The camera head of a quadcopter floats on rubber dampers. This block anchors the front two to the frame. Datum: centre line, the frame plate's top z = 0, y forward from midway between the motors.

It stands on a tongue of the plate, 18 mm wide, from y = 61.5 to 70. M2 x 5 screws come up through the 2 mm plate at (±5.5, 62). The damper screws enter from both sides along x, at y = 66.5, z = 3, with 4 mm of M2 thread each. The head's side walls have their inner faces at x = ±10, and the damper's lip between wall and block is 2 mm thick.

The camera swings overhead about an axis at y = 64, z = 15. Its lower corner sweeps a radius of 9.6 mm, and the head can sink 0.3 mm. The block also stops the camera when it tilts too far down, at about 11° below level. What it meets there is the lens barrel, which widens from 15 to 18 mm in diameter between 5 and 7.5 mm ahead of the axis. Crashes load it hard. 5,000 a year.

Four threads in a block a few millimetres high, loaded in crashes, call for metal. 7075-T6 is light and holds fine threads. It is milled from top and bottom, then the two cross holes are drilled in a jig.

The walls and lips fix the length: 2 x (10 - 2) = 16 mm. It is 9.5 mm deep, from y = 59.5 to 69.

Height is a contest between thread and camera. The front is 5.2 mm high, to enclose the damper threads at z = 3. A trough of 10 mm radius, 0.6 mm deep, is cut in its top along the camera's swing. The lower corner then clears it by 0.8 mm, enough for the head's 0.3 mm sink, and 0.9 mm of metal remains over the thread.

Behind y = 64.2 the block drops to 3.4 mm. The plate's screws reach 3 mm into it, so their tips stay below the surface. The front edge is left standing as the lower tilt stop. It lies 5 mm ahead of the camera's axis and 15 - 5.2 = 9.8 mm below it. With the camera 11.5° below level, that is 6.85 mm along the lens and 8.6 mm off its centre line, just where the widening barrel has a radius of 7.5 + 0.6 x 1.85 = 8.6 mm.

CAD program (FreeCAD, mm):

```python
"""Head mount. On the middle plate's tongue; the front dampers are screwed to its ends."""

import FreeCAD as App
import Part
from FreeCAD import Vector

PLATE_T = 2
ARM_T = 4
ARM_Z = 10
MIDDLE_Z = ARM_Z + ARM_T
DECK_Z = MIDDLE_Z + PLATE_T
M2 = 2
M2_PITCH = 0.4
MOUNT_SCREW = (5.5, 62)
CAMERA_GAP = 20
PIVOT = (64, 31)
GUARD_IN = CAMERA_GAP / 2
FRONT_DAMPER = (66.5, 19)
DAMPER_LIP = 2
MOUNT_X, MOUNT_Y, MOUNT_STEP, MOUNT_H, MOUNT_THREAD = GUARD_IN - DAMPER_LIP, (59.5, 69), 64.2, (3.4, 5.2), 5
TROUGH_R, TROUGH_DEPTH = 10, 0.6  # in the mount, under the camera's swing: room for the head to sink at any flying tilt


def block(x0, x1, y0, y1, z0, z1):
    return Part.makeBox(x1 - x0, y1 - y0, z1 - z0, Vector(x0, y0, z0))


low, high = MOUNT_H
mount = block(-MOUNT_X, MOUNT_X, *MOUNT_Y, 0, high)
mount = mount.makeFillet(0.5, [e for e in mount.Edges if e.BoundBox.ZLength > high / 2])
mount = mount.cut(block(-MOUNT_X, MOUNT_X, MOUNT_Y[0], MOUNT_STEP, low, high))

trough_start = Vector(-MOUNT_X, PIVOT[0], high - TROUGH_DEPTH + TROUGH_R)
mount = mount.cut(Part.makeCylinder(TROUGH_R, 2 * MOUNT_X, trough_start, Vector(1, 0, 0)))

for side in (1, -1):
    x, y = MOUNT_SCREW
    mount = mount.cut(Part.makeCylinder(M2 / 2, high + 2, Vector(side * x, y, -1)))

    end = Vector(side * MOUNT_X, FRONT_DAMPER[0], FRONT_DAMPER[1] - DECK_Z)
    inward = Vector(-side, 0, 0)
    mount = mount.cut(Part.makeCylinder(M2 / 2, MOUNT_THREAD, end, inward))
    mount = mount.cut(Part.makeCylinder((M2 - M2_PITCH) / 2, MOUNT_THREAD + 1.2, end, inward))

result = mount.removeSplitter()
Part.show(result)
```
